This shaft carries a toy's drive down from a slip clutch, through a swivelling turret, to the wheel axle that crosses beneath it. We make 100,000 toys a year.

Heights are from the wheel axle's centre; that axle is 2 mm thick where they cross.
- Brass pinion, bore 1.95 mm, at 4.0 to 7.5, pressed on from below. It must end at exactly that height.
- Turret bearing, bore 2.2, from 8.5 to 22.6.
- Nylon clutch disc, bore 1.94, pressed on at 23.2 to 26.2.
- Above it a loose gear and a spring, held down by a washer whose top is at 37.5. The spring's 20 N acts between washer and disc.
- Retaining clips to DIN 6799, size 1.5, 0.4 thick, go under the disc and over the washer.
- Top bearing, bore 2.2, from 38.6 to 41.8.
- Torque: 38 mN m at most.

Most of this part is plain 2 mm wire; only the pinion's stop is much larger. Turning that from bar would waste about two thirds of the steel, so the shaft is cold headed from C10C wire. The collar, 3.4 mm across and 0.8 thick, holds as much metal as 2.3 mm of wire and upsets easily.

The collar's lower face stops the pinion at 7.5 mm. Its upper face runs 0.2 mm under the turret's bearing.

The shaft is 38.5 mm long. It starts 3 mm over the axle's centre, 2 mm clear of its surface, and ends inside the top bearing. Chamfers of 0.2 mm ease the presses.

A smooth shaft wouldn't do under the two presses. The brass bore would have to stretch by 0.05 mm, or 2.5%, and brass yields at about 0.3%. The disc would need a lasting 38 N / (0.2 × 19 mm²) = 10 MPa to pass the torque by friction, and nylon creeps to about 7. So the shaft has straight knurls, 2.08 mm over their crests and 1.92 over their roots, at heights of 3.2 to 7.2 and 23.5 to 26.0 mm. The lower one starts right at the chamfer, because a plain end would stretch the brass on its way up. The upper one still passes through the turret's 2.2 mm bearing. Both are rolled, which raises their 30 ridges out of the 2 mm wire. The ridges bite 0.07 mm into the disc, and while the clutch slips they press on it with 38 N / (30 × 0.07 × 2.5 mm²) = 7 MPa; moist nylon yields at about 40.

Two grooves of 1.5 mm diameter take the clips, which carry the spring's 20 N. The lower one lies between disc and pinion, so it also carries the torque: 16 × 38 / (π × 1.5³) = 57 MPa, well within the steel.

The model, in CadQuery:

```python
"""Upright shaft. z = 0 is its lower end, 3 mm over the wheel axle's centre.

The constants' heights (those named _Z, CLIP_ZS, and COLLAR_TOP, which is the top of the gearbox's collar and not of this shaft's) count from the ground, 13 mm under that centre.
"""

import math

import cadquery as cq

SHAFT_D = 2
SHAFT_END = 0.2
COLLAR_TOP = 36
CLUTCH_Z = COLLAR_TOP + 0.2
GEAR_W = 3
CLUTCH_SPRING = dict(wire=0.7, outer=4.4, active_coils=7, free_length=10.9, fitted_length=8)  # 6.9 N/mm, 20 N
SPRING_Z = CLUTCH_Z + 2 * GEAR_W
WASHER_Z, WASHER_T = SPRING_Z + CLUTCH_SPRING["fitted_length"], 0.3
CLIP_T = 0.4
CLIP_GROOVE = 1.5
CLIP_ZS = CLUTCH_Z - CLIP_T, WASHER_Z + WASHER_T  # one under the clutch disc and one over the spring
SHAFT_Z = 16
SHAFT_L = 38.5
PINION_Z = 17
PINION_W = 3.5
SHAFT_COLLAR_D = 3.4
SHAFT_COLLAR_T = 0.8
KNURL_D = 2.08, 1.92  # over the crests, over the roots
KNURL_RIDGES = 30
KNURL_CORE_D = 1.8  # of the turned profile inside the knurls, which fill it up


def groove(diameter, start, end):
    """The ring to cut away to leave the given diameter from start to end."""
    return cq.Workplane("XY", origin=(0, 0, start)).circle(SHAFT_D).circle(diameter / 2).extrude(end - start)


def knurl(start, end):
    """A straight knurl, rolled into the shaft from start to end."""
    corners = []
    for k in range(2 * KNURL_RIDGES):
        r, angle = KNURL_D[k % 2] / 2, math.pi * k / KNURL_RIDGES
        corners.append((r * math.cos(angle), r * math.sin(angle)))
    return cq.Workplane("XY", origin=(0, 0, start)).polyline(corners).close().extrude(end - start)


PINION_STOP = PINION_Z + PINION_W - SHAFT_Z
PINION_KNURL = SHAFT_END, PINION_STOP - 0.3  # from the chamfer on, so that no plain end stretches the brass
DISC_KNURL = CLUTCH_Z + 0.3 - SHAFT_Z, CLUTCH_Z + GEAR_W - 0.2 - SHAFT_Z
SHAFT_GROOVES = [(z - SHAFT_Z, z - SHAFT_Z + CLIP_T + 0.05) for z in (CLIP_ZS[0], CLIP_ZS[1] - 0.05)]

shaft = cq.Workplane("XY").circle(SHAFT_D / 2).extrude(SHAFT_L).faces("<Z or >Z").edges().chamfer(SHAFT_END)
shaft = shaft.union(cq.Workplane("XY", origin=(0, 0, PINION_STOP)).circle(SHAFT_COLLAR_D / 2).extrude(SHAFT_COLLAR_T))

for ends in (PINION_KNURL, DISC_KNURL):
    shaft = shaft.cut(groove(KNURL_CORE_D, *ends)).union(knurl(*ends))

for ends in SHAFT_GROOVES:
    shaft = shaft.cut(groove(CLIP_GROOVE, *ends))

result = shaft
```
